Please design the piece that holds an actuator's two thrust bearings and closes the rear of its motor housing. Zero is the joint with that housing; plus is rearward.

- Housing: 116 mm bore, at least 6.5 deep, eight M6 on a 138 circle. A 4 mm dowel stands 5 mm out of its face on a 132 circle, 20° to the right of the bottom, seen from the rear.
- Bearings: 62 mm outside, from −27 to +5. A clamp ring presses them from behind, seated at +13, with six M6 on a 78 circle.
- Rotor: its end, 70 mm across, turns at −32, and a 40 mm neck runs from there to the bearings.
- Brake magnet: 72 mm bore round the bearings, foot at −6.5, four M4 on a 105 circle.
- Rear cover: joint at +20, 110 mm spigot 6.5 long, four M5 on a 138 circle. It has a hole for a 4 mm dowel, pressed into your piece, on a 132 circle, 20° to the left of the bottom, seen from the rear.
- Side plates: flats 135 apart, M6 at +11, rows 47 apart.
- Leads: plugs up to 10 mm wide pass near the top, and two brake leads at one side. One M4 earth screw.

Thrust is 20 kN rearward and 5 kN forward, or 16 kN forward for a moment if the rod hits its rear stop. The joints must keep IP65. Quantity: 500 a year.

Bearing seat, brake pilot and both spigot diameters must share an axis, so this is a turned piece: a 6061-T6 slug, with flats, windows and holes milled afterwards.

The bearings sit in a boss that reaches 31 mm forward into the brake. Its wall is 5 mm, all that the brake's 72 mm bore leaves. A 4 mm lip with a 52 mm hole stops the bearings forward. At 16 kN its shear is 16,000 / (π × 62 × 4) = 21 MPa. Rearward thrust goes through the clamp ring's screws, 3.3 kN each, into threads 13 mm deep.

Two 20 × 10 mm slots on a 98 mm circle let the plugs through, and a 10 mm hole passes the brake's leads. The front spigot has an O-ring groove. The cover's seal lies in the plain 110 mm recess, 7 mm deep, whose floor is also the clamp ring's seat.

The model, in build123d:

```python
"""Bearing carrier."""

import math
from build123d import *

SLIP = 0.04  # play of a pilot, on the diameter
CLOSE = 0.06  # play of the front spigot in the housing's bore, on the diameter (H7/f6)
EDGE = 0.5  # chamfer on edges
LEAD = 1  # chamfer where a seal, bearing or thread starts
PITCH = {3: 0.5, 4: 0.7, 5: 0.8, 6: 1, 12: 1.75}
TAP_DRILL = {3: 2.5, 4: 3.3, 5: 4.2, 6: 5, 10: 9, 12: 10.2, 16: 14.5}
CLEARANCE = {3: 3.4, 4: 4.5, 5: 5.5, 6: 6.6}
COUNTERBORE = {5: 10, 6: 11}
BODY_D, BODY_AF = 154, 135
FLANGE_T = 12
FRONT_L = 58
HOUSING_L = 152
CARRIER_L = 20
FRONT_X = FLANGE_T
HOUSING_X = FRONT_X + FRONT_L
CARRIER_X = HOUSING_X + HOUSING_L
COVER_X = CARRIER_X + CARRIER_L
TIE_PCD, TIE_M, TIE_SINK = 138, 6, 6.5
TIE_ANGLES = [quarter + angle for quarter in (0, 90, 180, 270) for angle in (30, 60)]
DIAGONALS = [45, 135, 225, 315]
COVER_M = 5
COVER_TAP = 11
SPIGOT_L, RECESS_L = 6.5, 7
CARRIER_SPIGOT_D = 116
COVER_SPIGOT_D = 110
GROOVE_DEPTH = 1.55
GROOVE_W = 2.7
GROOVE_AT = 1.6
DOWEL_D = 4
DOWEL_DEPTH = 5.5
DOWEL_PCD = 132
DOWEL_TIGHT, DOWEL_FREE = DOWEL_D - 0.02, DOWEL_D + 0.1
DOWEL_ANGLES = {FRONT_X: 290, HOUSING_X: 250, CARRIER_X: 290, COVER_X: 250}  # one dowel clocks each joint
PLATE_M = 6
PLATE_SCREW_XS = (7, 47, 233)
PLATE_ROWS = 47
PLATE_TAP = 12.5
THRUST_X = 195
THRUST_D = 62
BOSS_D, BOSS_LIP, BOSS_LIP_D = 72, 4, 52
CLAMP_PCD = 78
CLAMP_M = 6
CLAMP_TAP = 13
CLAMP_ANGLES = [60 * k for k in range(6)]
BRAKE_PCD = 105
BRAKE_M = 4
BRAKE_TAP = 8.5
CABLE_WAY_D, CABLE_WAY_PCD, WINDOW_L, WINDOW_ANGLES, BRAKE_WAY_ANGLE = 10, 98, 20, (73, 107), -8
EARTH_R = 46
DOWN = (Align.CENTER, Align.CENTER, Align.MAX)


def chamfered(outside, bore):
    """Two lists of (diameter, z) or (diameter, z, chamfer), both from front to rear, as (radius, z) with the chamfers drawn."""
    loop = outside + bore[::-1]
    drawn = []
    for before, (d, z, *cut), after in zip(loop[-1:] + loop, loop, loop[1:] + loop[:1]):
        corner = Vector(d / 2, z)
        points = [corner + (Vector(p[0] / 2, p[1]) - corner).normalized() * cut[0] for p in (before, after)] if cut else [corner]
        drawn.append([(p.X, p.Y) for p in points])
    return sum(drawn[:len(outside)], []), sum(drawn[len(outside):], [])[::-1]


def half_section(outside, bore):
    """The sketch that a turned piece is revolved from."""
    outer, inner = chamfered(outside, bore)
    with BuildSketch(Plane.XZ) as section:
        with BuildLine():
            Polyline(*outer, *inner[::-1], close=True)
        make_face()
    return section.sketch


def spigot(d, face, way, play=CLOSE):
    """A spigot with its O-ring groove, standing forward (-1) or rearward (1) of a face."""
    outer, root = d - play, d - 2 * GROOVE_DEPTH
    near, far = face + way * GROOVE_AT, face + way * (GROOVE_AT + GROOVE_W)
    return [(outer, face), (outer, near), (root, near), (root, far), (outer, far), (outer, face + way * SPIGOT_L, EDGE)][::way]


def around(pcd, angles):
    return [(pcd / 2 * math.cos(math.radians(a)), pcd / 2 * math.sin(math.radians(a))) for a in angles]


def on_face(z, way, points):
    """Places at (x, y) on a face that looks forward (-1) or rearward (1)."""
    return [Plane((x, y, z), z_dir=(0, 0, way)).location for x, y in points]


def on_flanks(width, stations, rows):
    """Places in two rows on both side flats."""
    return [Plane((side * width / 2, row * rows / 2, z), z_dir=(side, 0, 0)).location for side in (1, -1) for z in stations for row in (1, -1)]


def blind_hole(d, depth):
    Cylinder(d / 2, depth, align=DOWN, mode=Mode.SUBTRACT)


def drilled_depth(depth, pitch):
    return depth + 2 * pitch


def tapped_hole(m, depth, pitch=None):
    blind_hole(m, depth)
    blind_hole(TAP_DRILL[m], drilled_depth(depth, pitch or PITCH[m]))


def counterbored_hole(m, sink, depth):
    blind_hole(COUNTERBORE[m], sink)
    blind_hole(CLEARANCE[m], depth)


def dowel_hole(joint, z, way, d):
    with Locations(*on_face(z, way, [DOWEL_POINTS[joint]])):
        blind_hole(d, DOWEL_DEPTH)
        if d == DOWEL_TIGHT:  # reamed
            blind_hole(DOWEL_D - 0.2, DOWEL_DEPTH + 1)


def four_flats(width=BODY_AF):
    Box(width, BODY_AF, 4 * HOUSING_L, mode=Mode.INTERSECT)


TIE_POINTS = around(TIE_PCD, TIE_ANGLES)
COVER_POINTS = around(TIE_PCD, DIAGONALS)
DOWEL_POINTS = dict(zip(DOWEL_ANGLES, around(DOWEL_PCD, DOWEL_ANGLES.values())))
CLAMP_POINTS = around(CLAMP_PCD, CLAMP_ANGLES)
BRAKE_POINTS = around(BRAKE_PCD, DIAGONALS)
EARTH_POINT = [(0, EARTH_R)]
BRAKE_WAY_POINT = around(CABLE_WAY_PCD, [BRAKE_WAY_ANGLE])
WINDOW_POINTS = around(CABLE_WAY_PCD, WINDOW_ANGLES)


def bearing_carrier_profile():
    seat, floor = THRUST_X - CARRIER_X, CARRIER_L - RECESS_L
    outside = [(BOSS_D - SLIP, seat - BOSS_LIP, EDGE), (BOSS_D - SLIP, -SPIGOT_L), *spigot(CARRIER_SPIGOT_D, 0, -1), (BODY_D, 0), (BODY_D, CARRIER_L)]
    bore = [(BOSS_LIP_D, seat - BOSS_LIP, EDGE), (BOSS_LIP_D, seat), (THRUST_D, seat), (THRUST_D, floor, LEAD), (COVER_SPIGOT_D, floor), (COVER_SPIGOT_D, CARRIER_L, LEAD)]
    return outside, bore


floor = CARRIER_L - RECESS_L
with BuildPart() as carrier:
    revolve(half_section(*bearing_carrier_profile()), Axis.Z)
    four_flats()
    with Locations(*on_face(CARRIER_L, 1, TIE_POINTS)):
        counterbored_hole(TIE_M, TIE_SINK, CARRIER_L)
    with Locations(*on_face(CARRIER_L, 1, COVER_POINTS)):
        tapped_hole(COVER_M, COVER_TAP)
    with Locations(*on_face(floor, 1, CLAMP_POINTS)):
        tapped_hole(CLAMP_M, CLAMP_TAP)
    with BuildSketch(Plane.XY.offset(floor)):  # the plugs pass through these
        for point, angle in zip(WINDOW_POINTS, WINDOW_ANGLES):
            with Locations(point):
                SlotOverall(WINDOW_L, CABLE_WAY_D, rotation=angle + 90)
        with Locations(*BRAKE_WAY_POINT):
            Circle(CABLE_WAY_D / 2)
    extrude(amount=-floor - SPIGOT_L, mode=Mode.SUBTRACT)
    with Locations(*on_face(-SPIGOT_L, -1, BRAKE_POINTS), *on_face(floor, 1, EARTH_POINT)):
        tapped_hole(BRAKE_M, BRAKE_TAP)
    with Locations(*on_flanks(BODY_AF, [PLATE_SCREW_XS[2] - CARRIER_X], PLATE_ROWS)):
        tapped_hole(PLATE_M, PLATE_TAP)
    dowel_hole(CARRIER_X, 0, -1, DOWEL_FREE)
    dowel_hole(COVER_X, CARRIER_L, 1, DOWEL_TIGHT)

result = carrier.part
```
